The job is a raised box for a joystick and a small touch display on a spray cart's console. It stands on a sloped panel of polished 304 sheet, 494 mm wide and 170 mm long up the slope. Measure from the panel's lower edge and its middle.

A row of buttons sits 120 mm up; the largest is a 70 mm beacon, so stay below 80 mm. The panel has an opening for leads from 13 to 63 mm up, reaching 190 mm to the right of the middle and 40 mm to the left.

The joystick has a 40 mm collar, an M22 stem for a 22.3 mm hole, and is 38 mm deep. The display has a 50 × 100 mm bezel, snaps into a 42 × 92 mm cut-out in 2 mm sheet and is 30 mm deep. Their leads need about 25 mm to turn. Other pieces close the box's ends. Expect spray, and a hand resting on it. 60 a year.

A channel, open toward the panel, gives a top and two walls from one sheet with two bends. It is 2 mm polished 304, which matches the panel it is welded to and suits the display's snap-in catches.

The channel covers 3 to 73 mm up the slope, which leaves 12 mm to the beacon. Its top is 76 mm above the panel. Under the joystick's 38 mm that leaves 38 mm for the lead to turn into the opening.

The joystick's hole is in the middle of the width, and the display's cut-out is centred 130 mm to the right. Both lie over the opening. Between collar and bezel there are 60 mm, so a hand on the stick doesn't touch the screen.

The channel is 482 mm long, nearly the panel's width, and gives the hand a rest on both sides. The holes are laser-cut before bending.

The part in FreeCAD (millimetres):

```python
"""Desk. The raised box on the console; x runs up the slope."""

import FreeCAD as App
import Part
from FreeCAD import Vector

SHEET = 2
BODY_Y = 245
HEAD_Y = BODY_Y + SHEET + 0.2
DESK_U, DESK_H = (3, 73), 76  # up the slope, square to it
DESK_MID, DESK_Y = sum(DESK_U) / 2, HEAD_Y - 2 * SHEET
BUTTON_HOLE = 22.3
JOYSTICK_Y, DISPLAY_Y, DISPLAY_CUT = 0, -130, (42, 92)


def rounded_block(u, h, y, r):
    """A block from -y to y, its two long top edges rounded to radius r."""
    block = Part.makeBox(u[1] - u[0], 2 * y, h, Vector(u[0], -y, 0))
    edges = [
        e for e in block.Edges
        if abs(e.CenterOfMass.y) < 1e-6 and abs(e.CenterOfMass.z - h) < 1e-6
    ]
    return block.makeFillet(r, edges)


# Bent sheet: inside radius SHEET, outside radius 2 * SHEET
outer = rounded_block(DESK_U, DESK_H, DESK_Y - SHEET, 2 * SHEET)
inner = rounded_block(
    (DESK_U[0] + SHEET, DESK_U[1] - SHEET), DESK_H - SHEET, DESK_Y - SHEET, SHEET
)
desk = outer.cut(inner)

joystick = Part.makeCylinder(
    BUTTON_HOLE / 2, 2 * SHEET, Vector(DESK_MID, JOYSTICK_Y, DESK_H - 1.5 * SHEET)
)
display = Part.makeBox(
    DISPLAY_CUT[0],
    DISPLAY_CUT[1],
    2 * SHEET,
    Vector(
        DESK_MID - DISPLAY_CUT[0] / 2,
        DISPLAY_Y - DISPLAY_CUT[1] / 2,
        DESK_H - 1.5 * SHEET,
    ),
)
desk = desk.cut(joystick).cut(display).removeSplitter()

result = desk
Part.show(result)
```
